A diving lamp of 119 g has to look forward and 20° down from the front of a small underwater robot. Its body is 38 mm across and 62 mm long, of which the front 18 mm is a head of 44 mm. Its lead leaves the outer side, 7 mm from the rear end, through a 7 mm gland that stands 4 mm out. The lamp hangs under a 3 mm deck with two 3.2 mm holes, 5.5 mm behind the deck's front edge; the second lies 16 mm outward from the first. Directly under the outer hole a post rises from a lower deck, and its M3 stud, 6 mm long, starts 43 mm below the upper deck. The hull's side is 18 mm inward from the inner hole. Surf and stones knock the lamp, and a broken one is changed on the beach. Five a year, for salt water.

The lamp must hold its angle under knocks and still come off quickly, so I lay it on a ramp and strap it with one cable tie. The ramp falls by 20° and is 46 mm wide and 44 mm long. A cradle sunk 2 mm into it stops the lamp from rolling. The lamp starts 4 mm down the ramp, which puts its thicker head 4 mm beyond the toe. The tie passes through a tunnel under the cradle.

Two holes in the top pad and one in a 10 mm boss below take melted-in M3 inserts. Held at the upper deck and on the post, the bracket can't rock as it would on the two upper screws alone. On the outer side stands a 3 mm web, opened to 2.5 mm bars.

It is printed solid in PETG, lying on its back, which is its largest flat upright face. Nothing in it corrodes but the brass, which salt water attacks slowly.

CAD program (CadQuery, mm):

```python
"""Lamp bracket, the right way up. Forward is -y and outward is -x.

x = 0 is the hull's middle, 73 inward from the inner hole; y = 0 is the back of the pad, and z = 0 the upper deck's underside."""

import math

import cadquery as cq

X = cq.Vector(1, 0, 0)
INSERT_HOLE = 4
LOWER_DECK_TOP = 24
UPPER_DECK_UNDER = 107
BRACKET_HOLES_X, BRACKET_HOLES_Y = (73, 89), 160.5
LUG_T = 7
RAMP_ANGLE, RAMP_BACK, RAMP_PAD = math.radians(20), -155.5, 10
LAMP_X, LAMP_RAMP = -77, dict(x=(-104, -58), drop=21, length=44, heel=34)
LAMP_D = 38
LAMP_LENGTH = 62
LAMP_START = 4
LAMP_SINK = 2
LAMP_TIE = 16
LAMP_WEB, LAMP_WEB_BAR = 3, 2.5  # the open web on the lamp bracket's outer side
PILLAR_H = 40
PILLAR_BOSS = 10
PILLAR_X, PILLAR_TOP = BRACKET_HOLES_X[1], LOWER_DECK_TOP + PILLAR_H
RAMP_DOWN = cq.Vector(0, -math.cos(RAMP_ANGLE), -math.sin(RAMP_ANGLE))
RAMP_UP = cq.Vector(0, -math.sin(RAMP_ANGLE), math.cos(RAMP_ANGLE))
RAMP_ORIGIN = cq.Vector(0, RAMP_BACK, UPPER_DECK_UNDER)


def on_ramp(ramp, x, along, above):
    """A point over a ramp, from the back of the pad under the deck."""
    return cq.Vector(x, -RAMP_PAD, -ramp["drop"]) + RAMP_DOWN * along + RAMP_UP * above


def ramp_profile(ramp):
    top, toe, under = on_ramp(ramp, 0, 0, 0), on_ramp(ramp, 0, ramp["length"], 0), on_ramp(ramp, 0, ramp["length"], -5)
    return [(0, 0), (-RAMP_PAD, 0), (top.y, top.z), (toe.y, toe.z), (under.y, under.z), (0, -ramp["heel"])]


def lamp_axis(along):
    return on_ramp(LAMP_RAMP, LAMP_X, LAMP_START + along, LAMP_D / 2 - LAMP_SINK)


def pillar_top(side):
    """From the back of a bracket's pad."""
    return cq.Vector(side * PILLAR_X, -BRACKET_HOLES_Y, PILLAR_TOP) - RAMP_ORIGIN


def make_lamp_tie(play=0):
    """A cable tie round the lamp and through a tunnel under the cradle; -y points into the bracket."""
    outer, inner = LAMP_D + 2 * (1.2 + play), LAMP_D - 2 * play
    return (
        cq.Workplane("XY")
        .moveTo(0, -2)
        .slot2D(4 + outer, outer, 90)
        .moveTo(0, -2)
        .slot2D(4 + inner, inner, 90)
        .extrude(1.8 + play, both=True)
        .union(cq.Workplane("XY", origin=(0, LAMP_D / 2 + 3, 0)).box(7, 5, 6))
    )


(left, right), profile = LAMP_RAMP["x"], ramp_profile(LAMP_RAMP)

bracket = cq.Workplane("YZ", origin=(left, 0, 0)).polyline(profile).close().extrude(right - left)

web = cq.Workplane("YZ", origin=(left, 0, 0)).polyline(profile[1:4]).close().extrude(LAMP_WEB)
web_opening = (
    cq.Workplane("YZ", origin=(left, 0, 0))
    .polyline(profile[1:4])
    .close()
    .offset2D(-LAMP_WEB_BAR, "intersection")
    .extrude(LAMP_WEB)
)
bracket = bracket.union(web.cut(web_opening))

pillar = cq.Workplane("XY", origin=pillar_top(-1).toTuple())
boss = pillar.box(PILLAR_BOSS, PILLAR_BOSS, PILLAR_BOSS, centered=(True, True, False))
boss_hole = cq.Workplane("XY", origin=pillar_top(-1).toTuple()).circle(INSERT_HOLE / 2).extrude(LUG_T)
bracket = bracket.union(boss).cut(boss_hole)

# the cradle
lamp = cq.Workplane(cq.Plane(lamp_axis(0), X, RAMP_DOWN)).circle(LAMP_D / 2).extrude(LAMP_LENGTH)
bracket = bracket.cut(lamp)

tie_plane = cq.Plane(lamp_axis(LAMP_TIE), X, RAMP_DOWN)
bracket = bracket.cut(cq.Workplane(obj=make_lamp_tie(0.3).val().moved(tie_plane.location)))

deck_holes = (
    cq.Workplane("XY")
    .pushPoints([(-x, -BRACKET_HOLES_Y - RAMP_BACK) for x in BRACKET_HOLES_X])
    .circle(INSERT_HOLE / 2)
    .extrude(-LUG_T)
)
result = bracket.cut(deck_holes)
```
